This column lifts a robot arm off its deck. It stands between a foot and a head whose shoulders are 247 mm apart and whose spigots, 189.7 mm in diameter and 22 mm long, reach into it. Both spigots have eight radial M6 threads, evenly spaced: the foot's are 11 mm above the lower shoulder, starting at 0°, and the head's are 13 mm below the upper one, starting at 22.5°. The head is 200 mm across. In a hard stop the arm bends and twists the column with 568 N m. Nothing should stand out where cables and sleeves pass. 600 are made each year.

A round tube takes bending from every direction and twist equally well, and it can be bought as an extrusion in 6063-T6. As extruded, a tube of this size may be nearly 1 mm off in diameter, and the spigots have only 0.3 mm to spare; outside, it could stand 0.5 mm proud of the head. So it is ordered 205 mm across with a 10 mm wall, bored through to 190 mm, +0.2/0, and turned to 200 mm outside; then it needs only facing to 247 mm and drilling.

The outside is 200 mm, flush with the head. The wall is 5 mm, which leaves a 190 mm bore and 0.15 mm of play round the spigots. Strength doesn't ask for that much: 568 N m over a section modulus of 146,000 mm³ is 4 MPa. The screws do. Their heads must lie under the surface, and an M6 countersink is 3.6 mm deep, so 5 mm leaves 1.4 of straight hole beneath it.

The sixteen holes sit at 11 mm from the lower end and 234 mm up, matching the threads. Chamfers of 0.5 mm at the ends guide the spigots in.

The model, in CadQuery:

```python
"""Pedestal tube."""

import cadquery as cq

LEAD = 0.5  # lead-in chamfer
EDGE = 0.3  # broken edge
SCREW = 6
CLEARANCE = 6.6
SINK = 2.24  # head of ISO 10642, in diameters
SUNK = 0.2  # a countersunk head lies so far under the face
PEDESTAL, PEDESTAL_WALL, PEDESTAL_HEIGHT = 200, 5, 275
FOOT_THICK = 12
HEAD_THICK = 16
PEDESTAL_LAP = 22

PEDESTAL_ANGLES = range(0, 360, 45)
PEDESTAL_TUBE = PEDESTAL_HEIGHT - FOOT_THICK - HEAD_THICK


def countersunk(face, depth):
    """Cutter for a countersunk hole along x, sunk into the face at x = face."""
    countersink = SINK * SCREW + 2 * SUNK
    return (
        cq.Workplane("XY")
        .polyline([
            (face + EDGE, 0),
            (face + EDGE, countersink / 2 + EDGE),
            (face + (CLEARANCE - countersink) / 2, CLEARANCE / 2),
            (face - depth, CLEARANCE / 2),
            (face - depth, 0),
        ])
        .close()
        .revolve(360, (0, 0), (1, 0))
    )


result = (
    cq.Workplane("XY")
    .circle(PEDESTAL / 2)
    .circle(PEDESTAL / 2 - PEDESTAL_WALL)
    .extrude(PEDESTAL_TUBE)
    .faces("|Z")
    .edges()
    .chamfer(LEAD)
)

screw_hole = countersunk(PEDESTAL / 2, PEDESTAL_WALL + 0.5)
foot_screw = screw_hole.translate((0, 0, PEDESTAL_LAP / 2))
head_screw = screw_hole.translate((0, 0, PEDESTAL_TUBE - 2 - PEDESTAL_LAP / 2))

for angle in PEDESTAL_ANGLES:
    result = result.cut(foot_screw.rotate((0, 0, 0), (0, 0, 1), angle))
    result = result.cut(head_screw.rotate((0, 0, 0), (0, 0, 1), 22.5 + angle))
```
